We need the insulation that lies in each slot of a servo motor's stator, between the coils and the steel. The core is 100 ±0.5 mm long with twelve teeth, 10.5 mm wide and parallel-sided, 30° apart. From the shaft axis, the tooth shoes end at 38.3 mm at the slot's 3 mm mouth and at 39.8 mm at the tooth's side. The slot floor is at 53 mm, made of two flats that meet in the middle. The slot's corners have a radius of 0.5 mm.

A 2 mm thick moulded end piece lies on each end of the core, with slots 0.15 mm wider all round. The liner goes in endwise before winding. A needle then works through the mouth, which must stay open. After winding, a wedge shuts the mouth and insulates there. At the core's ends, keep at least 3 mm along the surface from wire to core; the supply is 220 V. The wire needs nearly all the room, and may reach about 135 °C at full load. Twelve go in each motor, 144,000 a year.

Every tenth of a millimetre here is taken from the copper, so the liner is thin sheet: 0.25 mm PEN film, cut on a steel-rule die and creased hot.

Five creases follow the slot: shoe, side, two floor flats, side, shoe. The liner is pinched to go in and springs out against the steel, with 0.05 mm of play at the sides and floor in the drawn shape, and almost none at the lips' edges. Its lips cover the tooth shoes and stop at the mouth, so the needle's way stays free.

It is 107.4 mm long and stands 3.7 mm past the core at each end. On a 100 mm core that gives the 3 mm of surface distance, and carries the edge 1.7 mm beyond the end piece. The longest core, 100.5 mm, leaves 3.45 mm at each end of a centred liner. A steel-rule die may cut the film 0.3 mm short, which leaves 3.3 mm, so the liner may lie 0.3 mm off centre. A liner of 106.8 mm would leave 3.0 mm there, and no room for placing it.

Heat is the weak point. PET film suits about 130 °C in long service, 5 °C under the hottest winding, so the film is PEN, which suits about 155 °C. It costs more than PET, and needs more heat to crease. Life at full load must still be tested.

CAD program (FreeCAD, mm):

```python
"""Slot liner."""

import math
import FreeCAD as App
import Part
from FreeCAD import Vector

STACK_L = 100
TEETH = 12
TOOTH_W = 10.5
SHOE_TIP, SHOE_ROOT, SLOT_FLOOR, SLOT_MOUTH, SLOT_R = 38.3, 39.8, 53, 3, 0.5
# PEN film, as the winding is too hot for PET; cut 0.3 short and on a core of 100.5, it still stands 3.3 past each end
LINER, LINER_GAP, LINER_OVER = 0.25, 0.05, 3.7


def polar(r, angle):
    return r * math.cos(math.radians(angle)), r * math.sin(math.radians(angle))


def turned(point, angle):
    x, y = point
    c, s = polar(1, angle)
    return x * c - y * s, x * s + y * c


def liner_path():
    """The corners of the liner's outer face, in a slot that lies along +X; its lips cover the tooth shoes up to the mouth."""
    half, side, floor = 180 / TEETH, TOOTH_W / 2 + LINER_GAP, SLOT_FLOOR - LINER_GAP
    leg = [(SHOE_TIP + LINER_GAP, -SLOT_MOUTH / 2 - LINER / 2), turned((SHOE_ROOT + LINER_GAP, side), -half), turned((floor, side), -half)]
    return [*leg, (floor / math.cos(math.radians(half)), 0), *[(x, -y) for x, y in reversed(leg)]]


def rounded_path(path, radius, inset=0):
    """Lines and arcs along a path that turns left at each corner, moved to its left by inset."""
    points = [Vector(x, y, 0) for x, y in path]
    normals = []
    for a, b in zip(points, points[1:]):
        d = b - a
        normals.append(Vector(-d.y / d.Length, d.x / d.Length, 0))

    curves = []
    start = points[0] + normals[0] * inset
    r = radius - inset
    for corner, n1, n2 in zip(points[1:-1], normals, normals[1:]):
        middle = n1 + n2
        middle.normalize()
        centre = corner + middle * (radius / middle.dot(n1))
        arc_start, arc_end = centre - n1 * r, centre - n2 * r
        curves.append(Part.LineSegment(start, arc_start))
        curves.append(Part.Arc(arc_start, centre - middle * r, arc_end))
        start = arc_end
    curves.append(Part.LineSegment(start, points[-1] + normals[-1] * inset))
    return curves


LINER_L = STACK_L + 2 * LINER_OVER

outer = rounded_path(liner_path(), SLOT_R)
inner = rounded_path(liner_path(), SLOT_R, LINER)
first_end = Part.LineSegment(inner[0].StartPoint, outer[0].StartPoint)
last_end = Part.LineSegment(outer[-1].EndPoint, inner[-1].EndPoint)
outline = [*outer, last_end, *reversed(inner), first_end]
profile = Part.Face(Part.Wire([curve.toShape() for curve in outline]))
liner = profile.extrude(Vector(0, 0, LINER_L))

result = liner
Part.show(result)
```
